Design the return pulley for a flat conveyor belt, 36 mm wide and 3 mm thick. The belt wraps half round it, and its inner face must run 26 mm from the axle's centre to line up with the slide bed.

Datum: middle of the pulley, on the axle. The axle stands still. It is 12 mm thick, with a 16 mm shoulder from −11 to +11 mm, and a bought 12 x 28 x 8 mm ball bearing sits against each end of that shoulder. Side plates stand at ±20 mm, with a 1 mm shim between each plate and the bearing's inner ring. Once the axle is set square, only the pulleys steer the belt, which runs both ways at 0.2 m/s, so this one has to help keep it centred. Radial load is about 300 N. The hall is dry and dusty from cardboard. We use 120 a year.

It is a round part with two bearing seats that must share one axis, so I turn it from 6061-T6 in two chuckings.

The pulley is 38 mm wide: 1 mm more than the belt on each side, and 1 mm short of each side plate. The middle 14 mm of the rim is a true 52 mm cylinder. From there it falls away to 51.2 mm at both edges, and this crown draws the belt back to the centre in either direction. Flanges would rub the belt's edges and need more width.

Each bearing seat is 8 mm deep and 27.99 mm in diameter. Here the outer ring turns under a load that stays put, so it must be pressed in lightly or it would creep. Between the seats the bore narrows to 23 mm, which gives the outer rings a shoulder and clears the axle. About 12 mm of wall remains over the bearings, ample for 300 N.

CAD program (OpenSCAD, mm):

```openscad
// Idler pulley.

$fn = 96;

BEARING_D = 28;
BEARING_B = 8;
BEARING_LIP = 23;
TIGHT_SEAT = BEARING_D - 0.01;  // M7
PULLEY_D = 52;
PULLEY_W = 38;
CROWN = 0.4;  // the pulleys fall away to both edges, which keeps the belts on; 0.1 more than ISO 22 gives for this diameter
CROWN_LAND = 14;

function reverse(points) = [for (i = [len(points) - 1 : -1 : 0]) points[i]];

// The half section through (diameter, z) points, revolved about z.
module lathe(profile) {
    rotate_extrude()
        polygon([for (p = profile) [p[0] / 2, p[1]]]);
}

PULLEY_RIM = [
    [PULLEY_D, CROWN_LAND / 2],
    [PULLEY_D - 2 * CROWN, PULLEY_W / 2 - 0.5],
    [PULLEY_D - 2 * CROWN - 1, PULLEY_W / 2]
];  // from the crown to one face

module idler_pulley() {
    w = PULLEY_W / 2;
    half = concat(
        [
            [BEARING_LIP, w - BEARING_B],
            [TIGHT_SEAT, w - BEARING_B],
            [TIGHT_SEAT, w - 0.5],
            [TIGHT_SEAT + 1, w]
        ],
        reverse(PULLEY_RIM)
    );
    lathe(concat(half, [for (p = reverse(half)) [p[0], -p[1]]]));
}

idler_pulley();
```
